On a machine that moves a patient's limb, two adjustable stops limit the lever. They hook round the rim of this fixed ring, and a therapist moves them by hand from one setting to the next.

Datum: the seat on the housing behind it, and the shaft's axis.
- Housing: a 126 mm register ahead of the seat; behind the seat a flange of 202 mm diameter and 20 mm thickness.
- Six M6 screws on a 187 mm circle, the first at 30 degrees, come from the front. Two 8 mm dowels at 0 and 180 degrees on that circle stand 5 mm proud.
- Each stop locks with a 12 mm pin, 120 mm from the axis, and is guided by two 5 mm pins at 109 mm that reach 3.7 mm into the front. A radial M8 screw takes out its play at the rim. The stops are shaped to suit the rim.
- Settings: every 10 degrees or finer, readable.
- Load: in a control failure, about 20 kN sideways on one pin.
- 200 a year.

Forty-eight holes give steps of 7.5 degrees. Steps of 5 degrees are not possible: the holes would stand 10.5 mm apart and are 12 mm wide. As it is, 3.7 mm of metal remains between them.

The ring and its track are turned from 6061-T6 bar, and holes, ticks and numbers are milled. The outside is 270 mm. The rim is 24 mm thick, so the pin bears with 20,000 / (12 x 24) = 69 MPa. Toward the centre a 10 mm web sits on the housing, and the thick rim reaches back over its flange.

A track 5.7 mm wide and 4 mm deep leads the guide pins. A groove in the rim takes the M8 screw's tip, and an engraved tick marks each hole. The 48 ticks are all alike, and without figures a therapist would have to count them. So every fourth tick, from the one at 11.25 degrees on, has a number from 0 to 330, 5 mm high and just inside the tick, where it clears the screw heads by 6 mm. A stop's setting is read at the tick in line with its pin. The numbers all stand upright, with Y up, so that those at the bottom aren't upside down. Their straight strokes are 0.6 mm wide, for one small cutter.

The weak place is at the dowels. The blow is 20 kN x 0.12 m = 2,400 N m, or 12.8 kN each over 8 x 5 mm: 320 MPa without the screws' friction. The push of 20 kN itself comes on top. The register has 0.05 mm of play on each side and the dowels about 0.015 mm, so the dowels take it first. With the pin beside a dowel, that one bears up to 12.8 + 20 / 2 = 22.8 kN, or 570 MPa, and 6061-T6 yields in bearing at about 390 MPa. Unless the screws' friction saves it, a full blow marks that hole, until the register touches and takes the push. So it must be tested and the dial inspected afterwards, and replaced if a hole has widened.

The part in build123d (millimetres):

```python
"""Dial. Z runs forward along the shaft's axis, and the seat on the housing is at z = 232."""

import math
from build123d import *

CLEAR = {3: 3.4, 4: 4.5, 5: 5.5, 6: 6.6, 8: 9, 10: 11, 12: 13.5}
DOWEL_SLIP = 0.03
SINK = 2.24  # ISO 10642 head, in diameters
DRUM_D = 202
NOSE_D = 126
DIAL_D, DIAL_Z0, DIAL_WEB, DIAL_Z1, DIAL_PCD = 270, 218, 232, 242, 187
DIAL_HOLES, DIAL_HOLE, DIAL_HOLE_R, TRACK_R, TRACK_W, TRACK_DEEP, TICK_R = 48, 12, 120, 109, 5.7, 4, (100.8, 105)
TICK_W, TICK_DEEP = 1.2, 0.3
NUMBER_R, FIGURE_H, FIGURE_PITCH, STROKE_W = 93, 5, 3.8, 0.6
STROKE_STEP = (FIGURE_H - STROKE_W) / 2
STROKES = [(0, 1, 0), (0.5, 0.5, 90), (0.5, -0.5, 90), (0, -1, 0), (-0.5, -0.5, 90), (-0.5, 0.5, 90), (0, 0, 0)]  # place, in steps, and turn: clockwise from the top, then the middle
FIGURES = ("012345", "12", "01346", "01236", "1256", "02356", "023456", "012", "0123456", "012356")  # the strokes of 0 to 9
DIAL_DOWELS = [(-DIAL_PCD / 2, 0), (DIAL_PCD / 2, 0)]


def span(size):
    return size if isinstance(size, tuple) else (-size / 2, size / 2)


def spot(axis, level, at):
    """The point at that level on an axis; at gives its other two coordinates, in the order x, y, z."""
    return Vector({"X": (level, at[0], at[1]), "Y": (at[0], level, at[1]), "Z": (at[0], at[1], level)}[axis])


def unit(way):
    return spot(way[-1], -1 if way[0] == "-" else 1, (0, 0))


def facing(way, level=0, at=(0, 0)):
    """A place whose z points that way."""
    return Location(Plane(spot(way[-1], level, at), x_dir=(0, 1, 0) if way[-1] == "X" else (1, 0, 0), z_dir=unit(way)))


def polar(r, angle):
    return (r * math.cos(math.radians(angle)), r * math.sin(math.radians(angle)))


def circle_of(pcd, count, start=0):
    return [polar(pcd / 2, start + 360 * k / count) for k in range(count)]


def route(corners, closed=False):
    """Lines and arcs through (point, radius) corners."""
    stops = []
    for k, (p, r) in enumerate(corners):
        if not r:
            stops.append((p, None, p))
            continue
        back, on = (corners[k - 1][0] - p).normalized(), (corners[(k + 1) % len(corners)][0] - p).normalized()
        half = math.radians(back.get_angle(on)) / 2
        stops.append((p + back * (r / math.tan(half)), p + (back + on).normalized() * (r / math.sin(half) - r), p + on * (r / math.tan(half))))
    edges = []
    for k, (start, middle, end) in enumerate(stops):
        if middle is not None:
            edges.append(Edge.make_three_point_arc(start, middle, end))
        following = stops[(k + 1) % len(stops)][0]
        if (closed or k < len(stops) - 1) and (following - end).length > 1e-6:
            edges.append(Edge.make_line(end, following))
    return Wire(edges)


def outline(points, axis="Z", level=0):
    """A sketch across an axis; a point's third number is the radius of that corner."""
    return Face(route([(spot(axis, level, p), p[2] if len(p) > 2 else 0) for p in points], closed=True))


def oblong(x, y, r=0):
    (x0, x1), (y0, y1) = span(x), span(y)
    return [(x0, y0, r), (x1, y0, r), (x1, y1, r), (x0, y1, r)]


def rod(d, ends, at=((0, 0),), axis="Z", mode=Mode.ADD):
    start, end = span(ends)
    with Locations(*[facing(axis, (start + end) / 2, p) for p in at]):
        Cylinder(d / 2, abs(end - start), mode=mode)


def hole(d, ends, at=((0, 0),), axis="Z"):
    rod(d, ends, at, axis, Mode.SUBTRACT)


def countersunk(d, face, depth, at, axis="Z"):
    hole(CLEAR[d], (face, face + depth), at, axis)
    with Locations(*[facing(("-" if depth < 0 else "+") + axis, face, p) for p in at]):
        Cone(SINK * d / 2, CLEAR[d] / 2, (SINK * d - CLEAR[d]) / 2, align=(Align.CENTER, Align.CENTER, Align.MIN), mode=Mode.SUBTRACT)


def turned(points, edge=0.5, mode=Mode.ADD):
    """Revolves (radius, z) points about z, and chamfers the square outside corners."""
    way = math.copysign(1, sum(a[0] * b[1] - b[0] * a[1] for a, b in zip(points, points[1:] + points[:1])))
    corners = []
    for k, p in enumerate(points):
        here = Vector(p[0], p[1])
        back, on = Vector(*points[k - 1][:2]) - here, Vector(*points[(k + 1) % len(points)][:2]) - here
        if edge and p[0] and len(p) == 2 and abs(back.dot(on)) < 1e-6 and way * on.cross(back).Z > 0 and min(back.length, on.length) > 2.2 * edge:
            corners += [tuple(here + v.normalized() * edge)[:2] for v in (back, on)]
        else:
            corners.append(p)
    revolve(outline(corners, "Y"), Axis.Z, mode=mode)


def stepped(*steps):
    """The half section of a solid shaft: a station, then a diameter and the next station, and so on."""
    points = [(0, steps[0])]
    for start, d, end in zip(steps[0::2], steps[1::2], steps[2::2]):
        points += [(d / 2, start), (d / 2, end)]
    return points + [(0, steps[-1])]


def hollow(outside, inside):
    """The half section between two stepped ones."""
    return stepped(*outside)[1:-1] + stepped(*inside)[-2:0:-1]


def groove(d, over, ends):
    turned(hollow((ends[0], over + 2, ends[1]), (ends[0], d, ends[1])), 0, Mode.SUBTRACT)


def slots(length, width, ends, places, mode=Mode.SUBTRACT):
    """Round-ended slots along the x of each place."""
    start, end = span(ends)
    slot = outline(oblong(length, width, width / 2), "Z", start)
    add([Solid.extrude(slot, Vector(0, 0, end - start)).moved(place) for place in places], mode=mode)


def number_strokes(number, at):
    """Places of the strokes that write a number upright about a point."""
    digits = [int(c) for c in str(number)]
    return [Pos(at[0] + FIGURE_PITCH * (k - (len(digits) - 1) / 2) + STROKE_STEP * x, at[1] + STROKE_STEP * y) * Rot(0, 0, turn)
            for k, digit in enumerate(digits) for x, y, turn in [STROKES[int(s)] for s in FIGURES[digit]]]


DIAL_BOLTS = circle_of(DIAL_PCD, 6, 30)
DIAL_ANGLES = [360 * (k + 0.5) / DIAL_HOLES for k in range(DIAL_HOLES)]

with BuildPart() as dial:
    turned(hollow((DIAL_Z0, DIAL_D, DIAL_Z1), (DIAL_Z0, DRUM_D + 1, DIAL_WEB, NOSE_D + 0.1, DIAL_Z1)), 0.8)
    groove(DIAL_D - 4, DIAL_D, (DIAL_Z0 + 8, DIAL_Z1 - 8))
    turned(hollow((DIAL_Z1 - TRACK_DEEP, 2 * TRACK_R + TRACK_W, DIAL_Z1), (DIAL_Z1 - TRACK_DEEP, 2 * TRACK_R - TRACK_W, DIAL_Z1)), 0, Mode.SUBTRACT)  # the stops' track
    hole(DIAL_HOLE, (DIAL_Z0, DIAL_Z1), [polar(DIAL_HOLE_R, angle) for angle in DIAL_ANGLES])
    countersunk(6, DIAL_Z1, DIAL_WEB - DIAL_Z1, DIAL_BOLTS)
    hole(8 + DOWEL_SLIP, (DIAL_WEB, DIAL_WEB + 6), DIAL_DOWELS)
    slots(TICK_R[1] - TICK_R[0] + TICK_W, TICK_W, (DIAL_Z1 - TICK_DEEP, DIAL_Z1), [Rot(0, 0, angle) * Pos(sum(TICK_R) / 2, 0) for angle in DIAL_ANGLES])
    slots(STROKE_STEP - STROKE_W, STROKE_W, (DIAL_Z1 - TICK_DEEP, DIAL_Z1),
          [place for k, angle in enumerate(DIAL_ANGLES[1::4]) for place in number_strokes(30 * k, polar(NUMBER_R, angle))])  # a number at every fourth tick

result = dial.part
```
